- Holds a depth camera above a robot's cutter, and the ends of the cutter's covers.
- Datum: tool axis and tool face, x = 0 forward, y to the right seen from the front, z up.
- Adapter: seat at x = 4, with a 63 mm boss through the middle. M4 screws come from behind on 76 mm at 60°, 120°, 240° and 300° from y; 4 mm dowels at 30° and 270° stand 6 mm out of the seat.
- Camera post: lies on the back at x = 4 and stands on the top at z = 99; two 2.9 mm tapping screws at y = ±9, z = 93. The camera, 60 mm wide, reaches from x = 12 to 32 just above z = 99.
- Covers: ears at x = 18, with 2.9 mm tapping screws at (y, z) = (±9, -38), (40, -14) and (40, 8).
- A bundle of lines, 8 mm thick, is tied on beside it at z = 52.
- After removal the camera must return to its place.
- 300 a year; humid, 0 to 45 °C.

With light loads and 300 pieces, a print in PETG avoids a mould and stands the damp. The bracket is a 14 mm plate that fills the space from x = 4 to 18, so the covers' ears bear straight on its front.

It prints with the seat on the bed, which makes the face that aligns the camera the flattest one. Printed holes aren't accurate enough for dowels, so those two are reamed to 4.02 mm in a jig. The M4 screws are undone for service and get threaded inserts. The holes for these are 4.6 mm wide, 0.4 mm less than the inserts, which are pressed in hot so that the plastic flows into their knurls. In holes of 5 mm, the inserts' own width, nothing would grip them and the bracket would slip off them. If the inserts' maker asks for another width, that one holds. The tapping screws cut their own thread in 2.3 mm holes, 11 mm deep.

A 94 mm disc surrounds the boss with a 64 mm hole. From it a neck 60 mm wide rises to z = 99, and a 30 mm tail reaches down to z = -62. A window of 36 x 40 mm splits the neck into two legs, 12 mm wide, and the lines are tied to one. At the top a 16 mm ledge runs under the camera.

CAD program (FreeCAD, mm):

```python
"""Camera bracket."""

import math
import FreeCAD as App
import Part
from FreeCAD import Vector

TAPPING_PILOT = 2.3
PIN_GRIP = 0.02             # by which the dowels' holes are reamed large, so that the bracket slides on and off
INSERT_GRIP = 0.4           # by which the inserts' holes are small, so that the plastic grips them


def ring_of(d, angles):
    return [(d / 2 * math.cos(math.radians(a)), d / 2 * math.sin(math.radians(a))) for a in angles]


TOOL_SPIGOT_D = 63
ADAPTER_T = 18
ADAPTER_FLANGE_T = 4
BRACKET_SCREWS, BRACKET_DOWELS = (ring_of(76, angles) for angles in ((60, 120, 240, 300), (30, 270)))     # y and z
BRACKET_DOWEL, INSERT = (4, 10), (5, 6)         # diameter and length; the inserts are M4
BOX_SCREWS, LID_EAR_SCREWS = [(-9, -38), (9, -38)], [(40, -14), (40, 8)]
BRACKET_D, BRACKET_NECK, BRACKET_TAIL, BRACKET_LOW = 94, 60, 30, -62
BRACKET_WINDOW, BRACKET_WINDOW_Z = (36, 40), 66
BRACKET_TOP, LEDGE, LEDGE_H = 99, 16, 19
POST_SCREWS = [(-9, 93), (9, 93)]

BRACKET_SEAT = ADAPTER_FLANGE_T
BRACKET_T = ADAPTER_T - ADAPTER_FLANGE_T
FORWARD = Vector(1, 0, 0)


def drilled(part, x, spots, d, depth):
    """Holes into a face at x that looks forward; the spots are the part's y and z."""
    return part.cut([Part.makeCylinder(d / 2, depth, Vector(x - depth, y, z), FORWARD) for y, z in spots])


def slab(width, low, high, r, rounded):
    """A block as thick as the plate, from low to high, with its corners at the rounded heights filleted."""
    box = Part.makeBox(BRACKET_T, width, high - low, Vector(BRACKET_SEAT, -width / 2, low))
    corners = [e for e in box.Edges
               if e.BoundBox.XLength > BRACKET_T / 2 and any(abs(e.CenterOfMass.z - z) < 0.01 for z in rounded)]
    return box.makeFillet(r, corners)


# Plate
disc = Part.makeCylinder(BRACKET_D / 2, BRACKET_T, Vector(BRACKET_SEAT, 0, 0), FORWARD)
neck = slab(BRACKET_NECK, 0, BRACKET_TOP, 3, [BRACKET_TOP])
tail = slab(BRACKET_TAIL, BRACKET_LOW, 0, 3, [BRACKET_LOW])
bracket = disc.multiFuse([neck, tail]).removeSplitter()

bracket = bracket.cut(Part.makeCylinder(TOOL_SPIGOT_D / 2 + 0.5, BRACKET_T, Vector(BRACKET_SEAT, 0, 0), FORWARD))
window_low = BRACKET_WINDOW_Z - BRACKET_WINDOW[1] / 2
window_high = BRACKET_WINDOW_Z + BRACKET_WINDOW[1] / 2
bracket = bracket.cut(slab(BRACKET_WINDOW[0], window_low, window_high, 6, [window_low, window_high]))

for spots, d in ((BRACKET_SCREWS, INSERT[0] - INSERT_GRIP), (BRACKET_DOWELS, BRACKET_DOWEL[0] + PIN_GRIP)):
    bracket = drilled(bracket, BRACKET_SEAT + INSERT[1] + 2, spots, d, INSERT[1] + 2)

# Ledge
y = -(BRACKET_NECK / 2 - 4)
profile = Part.makePolygon([
    Vector(ADAPTER_T, y, BRACKET_TOP - LEDGE_H + 7),
    Vector(ADAPTER_T + LEDGE, y, BRACKET_TOP - LEDGE_H / 2),
    Vector(ADAPTER_T + LEDGE, y, BRACKET_TOP),
    Vector(ADAPTER_T, y, BRACKET_TOP),
    Vector(ADAPTER_T, y, BRACKET_TOP - LEDGE_H + 7),
])
ledge = Part.Face(profile).extrude(Vector(0, BRACKET_NECK - 8, 0))
bracket = bracket.fuse(ledge).removeSplitter()

bracket = drilled(bracket, BRACKET_SEAT + 11, POST_SCREWS, TAPPING_PILOT, 11)
bracket = drilled(bracket, ADAPTER_T, BOX_SCREWS + LID_EAR_SCREWS, TAPPING_PILOT, 11)

result = bracket
Part.show(result)
```
